Design the hub that joins a robot's drive axle to its moulded polyurethane tyre. Measure from the axle flange's outer face, outward positive.

The flange is 56 mm in diameter and 8 mm thick, with six M6 threads on a 42 mm circle. The tyre is 130 mm over the tread and 7.5 mm thick. It is moulded straight onto the hub from -30 to +8 mm, with a lip over the hub's outer face from +5 mm. It must not creep sideways or turn, even if the bond weakens. A 98 mm cap sits on that outer face, held by one central M4 screw.

From -8 mm inward, a fixed bearing housing and its screw heads need 80 mm of clear diameter.

Loads are 470 N radially and 30 N m at peak. We need 2,000 a year, for dusty indoor floors.

Everything here is round about one axis, so the hub is turned from 6061-T6 in two chuckings and then drilled.

It is a cup, 35 mm wide and 115 mm outside, which leaves the tyre its 7.5 mm. The 100 mm bore clears the bearing housing. The web is 8 mm thick, with a 3 mm deep recess that centres the hub on the axle flange; 5 mm remains under the six screws. A central M4 thread holds the cap.

The tyre is keyed as well as bonded. Two grooves, 5 mm wide and 1.5 mm deep, stop it from moving sideways. Twelve 4 mm holes, 6 mm deep in the outer face, fill with polyurethane and stop it from turning. Without any bond, 30 N m puts 30 / 0.05375 / 12 = 47 N on each peg, or 3.7 MPa in shear. The rim is primed for bonding.

The model, in CadQuery:

```python
"""Wheel hub. z = 0 is its inner face and z runs outward; the axle flange's outer face lies at z = 30."""

from math import cos, radians, sin
import cadquery as cq

CLEAR = {3: 3.4, 4: 4.5, 5: 5.5, 6: 6.6, 8: 9}  # ISO 273 medium
WHEEL_D = 130
TREAD = 7.5
RIM_D, RIM_BORE, HUB_W, WEB_T = WHEEL_D - 2 * TREAD, 100, 35, 5
WHEEL_PCD = 42
AXLE_FLANGE_D = 56
RIM_GROOVES, RIM_GROOVE_W, RIM_GROOVE_DEPTH = (6, 20), 5, 1.5  # they key the tyre sideways
PEGS, PEG_PCD, PEG_D, PEG_L = 12, 107.5, 4, 6  # holes in the rim's face key it against turning


def polar(radius, angle):
    return radius * cos(radians(angle)), radius * sin(radians(angle))


def circle_of(diameter, count, start=0):
    return [polar(diameter / 2, start + k * 360 / count) for k in range(count)]


WHEEL_SCREWS = circle_of(WHEEL_PCD, 6, 30)
TYRE_PEGS = circle_of(PEG_PCD, PEGS, 15)


def rim_profile():
    """The corners of the hub's grooved rim, from its inner face out"""
    land, floor = RIM_D / 2, RIM_D / 2 - RIM_GROOVE_DEPTH
    grooves = [corner for z in RIM_GROOVES for corner in ((land, z), (floor, z), (floor, z + RIM_GROOVE_W), (land, z + RIM_GROOVE_W))]
    return [(land, 0), *grooves, (land, HUB_W)]


web, spigot = HUB_W - WEB_T, AXLE_FLANGE_D / 2
half_section = [
    (RIM_BORE / 2, 1),
    (RIM_BORE / 2 + 1, 0),
    *rim_profile(),
    (0, HUB_W),
    (0, web),
    (spigot, web),
    (spigot, web - 3 + 0.5),
    (spigot + 0.5, web - 3),
    (RIM_BORE / 2, web - 3),
]

hub = (
    cq.Workplane("XZ")
    .polyline(half_section)
    .close()
    .revolve(360, (0, 0, 0), (0, 1, 0))
    .faces(">Z")
    .workplane(origin=(0, 0, HUB_W))
    .hole(4)
    .pushPoints(WHEEL_SCREWS)
    .hole(CLEAR[6])
    .pushPoints(TYRE_PEGS)
    .hole(PEG_D, PEG_L)
)

result = hub
```
